Needed: the end piece by which a 16 kg servo motor hangs on its machine, and which carries the fixed shaft bearing. Measure in mm from the seating face on the housing, outward positive.

- Machine: face at 15, 120 square; spigot 110 across, 3.5 long; four M8 bolts on a 130 circle, on the diagonals.
- Housing: bore 106, entered with an O-ring of 2 mm cord; M4 threads at (±33, ±53) and (±53, ±33). Screw heads stay below the machine face.
- Bearing: 62 x 16, from -14 to 2, fixed.
- Bearing cap: 86 across, from 5.5 to 13, with a 61.95 spigot down to the bearing; four M4 screws on a 74 circle, on the centre lines.
- Inside a 76 circle the part may reach -20, where windings begin.
- Loads: 1232 N radial and up to 260 N axial, outward, at the bearing; 42 N m.
- Up to 120 °C; 3,000 a year.

A380 is die-cast and then turned on both sides, so that spigots and bearing seat run true while ribs and pockets cost no cutting.

The bearing sits in a hub 72 mm across, which leaves a 5 mm wall and ends at -17.5, short of the windings. A shoulder with a 55 mm hole stops the outer ring. The middle is sunk to a 4.5 mm web, so the cap lies inside the 110 mm spigot. Eight ribs join web and rim, and four bosses behind the web give the cap's screws 8.6 mm of thread.

The shield screws' heads lie in pockets over 7 mm of metal. An M4 head then ends at 11, well under the face at 15. The outline is 121 mm at the parting line, and 2° of draft brings it to 120 at the machine. Small cores behind the rim keep its wall even.

The model, in build123d:

```python
"""Front flange."""

import math
from build123d import *

FRAME = 120
TIE_SIDE, TIE_OUT = 33, 53  # shield screws, one in each shoulder
THREAD = {3: (0.5, 2.5, 3.4), 4: (0.7, 3.3, 4.5), 5: (0.8, 4.2, 5.5), 8: (1.25, 6.8, 9)}
DRILL_POINT = 118
COUNTERBORE = 8
TIE_GRIP = 7  # shield metal under the screw's head
LEAD_IN = 0.5
SHIELD_T = 11
HOUSING_L = 236
FLANGE_T = 15
FLANGE_AT = SHIELD_T + HOUSING_L
BORE = 106  # stator seat and both shield registers
SPIGOT_PLAY = 0.1
SPIGOT_L = 7
SPIGOT_INSIDE = 97
CORD_DEPTH, CORD_SLOT = 1.6, 2.7
CORD_LAND = 2  # from the shield's face to the groove
STOCK = 0.8  # on the machined faces of the shields and the cover
DRAFT = 1.5
CORE_DRAFT = 3
CAST_R, CORE_R = 1.5, 0.8
RIB_T = 4
FLANGE_W = 121  # at the parting line; the draft brings it to 120 at the mounting face
FLANGE_DRAFT = 2
FLANGE_CORNER, FLANGE_CORNER_R = 13.5, 6
PILOT_D, PILOT_L = 110, 3.5  # IEC spigot 110 j6
PILOT_INSIDE = 105
RIM_CORES, RIM_CORE_DEPTH = [(12.5, 56, 3.6), (21.5, 54.6, 6)], 10.5  # along a flat, from the axis, diameter
MOUNT_PCD, MOUNT_HOLE = 130, 9
MOUNT_BOSS, SCREW_POCKET_IN, SCREW_POCKET_OUT = 14, 56.8, 57.8
FRONT_WEB = 4.5
FRONT_HUB_D, FRONT_HUB_L, FRONT_HUB_HOLE = 72, 17.5, 55
FRONT_RIBS, FRONT_RIB_H = 8, 9
CAP_PAD_D, CAP_PAD, CAP_BOSS, CAP_BOSS_L = 87, 4.8, 9, 8.5  # the pad under the bearing cap, and the bosses for its screws
FRONT_BEARING, FRONT_BEARING_AT = (30, 62, 16, 5.2, 9.5), 233  # 6206, fixed: C 20.3 kN under 1.23 kN gives 19,000 h at 4000 rpm
CAP_D = 86
CAP_PCD = 74
CAP_TAP = 8.6
CAP_DRILL = 10
ON_BASE = (Align.CENTER, Align.CENTER, Align.MIN)
HANGING = (Align.CENTER, Align.CENTER, Align.MAX)


def slope(degrees):
    return math.tan(math.radians(degrees))


def polar(radius, degrees):
    return radius * math.cos(math.radians(degrees)), radius * math.sin(math.radians(degrees))


def in_shoulders(side, out):
    """Eight places, one toward each end of each flat, in order round the frame."""
    return sorted([(a * u, b * v) for u, v in ((side, out), (out, side)) for a in (1, -1) for b in (1, -1)], key=lambda p: math.atan2(p[1], p[0]))


TIE_HOLES = in_shoulders(TIE_SIDE, TIE_OUT)
MOUNT_HOLES = [polar(MOUNT_PCD / 2, 45 + 90 * k) for k in range(4)]
CAP_HOLES = [polar(CAP_PCD / 2, 90 * k) for k in range(4)]


def half_section(points, plane=Plane.XZ):
    """A face through corners, which are (radius, z) on the usual plane; a third number rounds that corner."""
    with BuildSketch(plane) as section:
        with BuildLine():
            Polyline(*[p[:2] for p in points], close=True)
        make_face()
        for p in points:
            if len(p) > 2:
                fillet(section.vertices().sort_by_distance((p[0], p[1], 0))[0], p[2])
    return section.sketch


def inside(profile):
    """The room between a bored profile and the axis."""
    return half_section([(0, profile[0][1]), *profile, (0, profile[-1][1])])


def outside(profile, reach=FRAME):
    """The room outside a turned profile."""
    return half_section([(reach, profile[0][1]), *profile, (reach, profile[-1][1])])


def tapped_hole(size, thread, drilled):
    """A blind tapped hole that runs down from z = 0."""
    core = THREAD[size][1] / 2
    with BuildPart() as hole:
        revolve(inside([(size / 2, 0), (size / 2, -thread), (core, -thread), (core, -drilled), (0.001, -drilled - core / slope(DRILL_POINT / 2))]), Axis.Z)
    return hole.part


def spigot_profile(face, way):
    """A shield's spigot with its O-ring groove, from its tip to the face that seats on the housing."""
    r, root = (BORE - SPIGOT_PLAY) / 2, BORE / 2 - CORD_DEPTH
    steps = [(r - LEAD_IN, SPIGOT_L), (r, SPIGOT_L - LEAD_IN), (r, CORD_LAND + CORD_SLOT), (root, CORD_LAND + CORD_SLOT), (root, CORD_LAND),
             (r, CORD_LAND), (r, 0)]
    return [(radius, face + way * z) for radius, z in steps]


def rib(corners):
    """A drafted rib along x, through (radius, z) corners; the first two lie at its root."""
    root, tip = corners[0][1], corners[-1][1]
    with BuildPart() as web:
        extrude(half_section(corners), RIB_T, both=True)
        flank = [(RIB_T, root - 1), (RIB_T, root), (RIB_T / 2, root, CORE_R), (RIB_T / 2 - (tip - root) * slope(CORE_DRAFT), tip, CORE_R)]
        extrude(half_section([*flank, *[(-u, *rest) for u, *rest in flank[::-1]]], Plane.YZ), FRAME, dir=(1, 0, 0), mode=Mode.INTERSECT)
    return web.part


def cored_holes(places, d, face, depth, tip=(CORE_R,)):
    """Drafted pins with rounded tips that go into a face by a depth, which may be negative."""
    with BuildPart() as pins:
        with Locations(*[(x, y, face) for x, y in places]):
            add(revolve(inside([(d / 2, 0), (d / 2 - abs(depth) * slope(CORE_DRAFT), depth, *tip)]), Axis.Z, mode=Mode.PRIVATE))
    return pins.part


def pocket(core, end):
    """Rounds the edges at the tip of each core: its lowest (0) or its highest (-1) ones."""
    return Compound([solid.fillet(CORE_R, solid.edges().group_by(Axis.Z)[end]) for solid in core.solids()])


FRONT_SEAT_R = FRONT_BEARING[1] / 2
FRONT_SEAT_FLOOR = FRONT_BEARING_AT - FLANGE_AT
FRONT_SEAT_PROFILE = [(FRONT_SEAT_R + LEAD_IN, CAP_PAD), (FRONT_SEAT_R, CAP_PAD - LEAD_IN), (FRONT_SEAT_R, FRONT_SEAT_FLOOR),
                      (FRONT_HUB_HOLE / 2, FRONT_SEAT_FLOOR), (FRONT_HUB_HOLE / 2, -FRONT_HUB_L)]
PILOT_PROFILE = [(PILOT_D / 2 - LEAD_IN, FLANGE_T + PILOT_L), (PILOT_D / 2, FLANGE_T + PILOT_L - LEAD_IN), (PILOT_D / 2, FLANGE_T)]


def flange_outline():
    with BuildSketch() as outline:
        Rectangle(FLANGE_W, FLANGE_W)
        chamfer(outline.vertices(), FLANGE_CORNER)
        fillet(outline.vertices(), FLANGE_CORNER_R)
    return outline.sketch


def front_flange_casting():
    hub_end, spigot_end, floor, face, pilot_end = -FRONT_HUB_L - STOCK, -SPIGOT_L - STOCK, FRONT_WEB - STOCK, FLANGE_T + STOCK, FLANGE_T + PILOT_L + STOCK
    lean = slope(CORE_DRAFT)
    with BuildPart() as casting:
        extrude(flange_outline(), face, dir=(0, 0, 1), taper=FLANGE_DRAFT)
        extrude(flange_outline(), STOCK, dir=(0, 0, -1))
        Cylinder(BORE / 2, FRAME, mode=Mode.SUBTRACT)
        revolve(half_section([  # hub, web, spigot, pilot and the pad under the cap
            (0, hub_end), (FRONT_HUB_D / 2, hub_end), (FRONT_HUB_D / 2 + FRONT_HUB_L * slope(DRAFT), -STOCK, CAST_R),
            (SPIGOT_INSIDE / 2 - SPIGOT_L * lean, -STOCK, CAST_R),
            (SPIGOT_INSIDE / 2, spigot_end), (BORE / 2 + STOCK, spigot_end), (BORE / 2 + STOCK + 0.3, -STOCK, CORE_R), (FRAME / 2 - 2, -STOCK),
            (FRAME / 2 - 2, face), (PILOT_D / 2 + STOCK + 0.2, face, CORE_R), (PILOT_D / 2 + STOCK, pilot_end),
            (PILOT_INSIDE / 2, pilot_end), (PILOT_INSIDE / 2 - (pilot_end - floor) * slope(FLANGE_DRAFT), floor, CAST_R),
            (CAP_PAD_D / 2 + CAP_PAD - floor, floor), (CAP_PAD_D / 2, CAP_PAD), (0, CAP_PAD)]), Axis.Z)
        with PolarLocations(0, FRONT_RIBS, 180 / FRONT_RIBS):
            add(rib([(CAP_D / 2, floor), (PILOT_D / 2 - 1, floor), (PILOT_D / 2 - 1, floor + FRONT_RIB_H)]))
        with Locations(*CAP_HOLES):
            Cone(CAP_BOSS / 2, CAP_BOSS / 2 + CAP_BOSS_L * lean, CAP_BOSS_L, align=HANGING)
        revolve(inside([  # the cored bores
            (FRONT_SEAT_R - STOCK / 2, CAP_PAD), (FRONT_SEAT_R - 1.5 * STOCK, FRONT_SEAT_FLOOR + STOCK, CAST_R),
            (FRONT_HUB_HOLE / 2 - STOCK, FRONT_SEAT_FLOOR + STOCK), (FRONT_HUB_HOLE / 2 - STOCK / 2, hub_end)]), Axis.Z, mode=Mode.SUBTRACT)
        add(cored_holes(CAP_HOLES, THREAD[4][1] - 0.2, CAP_PAD, -CAP_TAP), mode=Mode.SUBTRACT)
        for side, out, d in RIM_CORES:  # behind the housing's flats, to keep the rim's wall even
            add(cored_holes(in_shoulders(side, out), d, -STOCK, RIM_CORE_DEPTH), mode=Mode.SUBTRACT)
        add(cored_holes(MOUNT_HOLES, MOUNT_HOLE - STOCK / 2, face, -face - STOCK, tip=()), mode=Mode.SUBTRACT)
        with BuildSketch(Plane.XY.offset(face)):  # the shield screws sit in pockets beside the mounting bosses
            Rectangle(2 * SCREW_POCKET_OUT, 2 * SCREW_POCKET_OUT)
            chamfer(vertices(), FLANGE_CORNER)
            Circle(SCREW_POCKET_IN, mode=Mode.SUBTRACT)
            with PolarLocations(0, 2, 0, 180):
                Rectangle(FRAME, 2 * TIE_SIDE - COUNTERBORE - 2, mode=Mode.SUBTRACT)
            with PolarLocations(MOUNT_PCD / 2, 4, 45):
                Circle(MOUNT_BOSS / 2, mode=Mode.SUBTRACT)
                Rectangle(2 * MOUNT_BOSS, RIB_T + 1, mode=Mode.SUBTRACT)
            offset(amount=-CAST_R)
            offset(amount=CAST_R)
        add(pocket(extrude(amount=TIE_GRIP + STOCK / 2 - face, taper=CORE_DRAFT, mode=Mode.PRIVATE), 0), mode=Mode.SUBTRACT)
    return casting.part


with BuildPart() as flange:
    add(front_flange_casting())
    revolve(inside([(FRAME, -FRONT_HUB_L - 2 * STOCK), (FRAME, -FRONT_HUB_L)]), Axis.Z, mode=Mode.SUBTRACT)
    revolve(inside([(FRAME, FLANGE_T + PILOT_L), (FRAME, FLANGE_T + PILOT_L + 2 * STOCK)]), Axis.Z, mode=Mode.SUBTRACT)
    revolve(outside([(SPIGOT_INSIDE / 2 - 1, -SPIGOT_L - 2 * STOCK), (SPIGOT_INSIDE / 2 - 1, -SPIGOT_L), *spigot_profile(0, -1)]), Axis.Z,
            mode=Mode.SUBTRACT)
    revolve(outside(PILOT_PROFILE), Axis.Z, mode=Mode.SUBTRACT)
    revolve(inside(FRONT_SEAT_PROFILE), Axis.Z, mode=Mode.SUBTRACT)
    with Locations(*[(x, y, CAP_PAD) for x, y in CAP_HOLES]):
        add(tapped_hole(4, CAP_TAP, CAP_DRILL), mode=Mode.SUBTRACT)
    with Locations(*MOUNT_HOLES):
        Cylinder(MOUNT_HOLE / 2, FLANGE_T, align=ON_BASE, mode=Mode.SUBTRACT)
    with Locations(*[(x, y, TIE_GRIP) for x, y in TIE_HOLES]):
        Cylinder(COUNTERBORE / 2, FLANGE_T, align=ON_BASE, mode=Mode.SUBTRACT)
        Cylinder(THREAD[4][2] / 2, TIE_GRIP, align=HANGING, mode=Mode.SUBTRACT)

result = flange.part
```
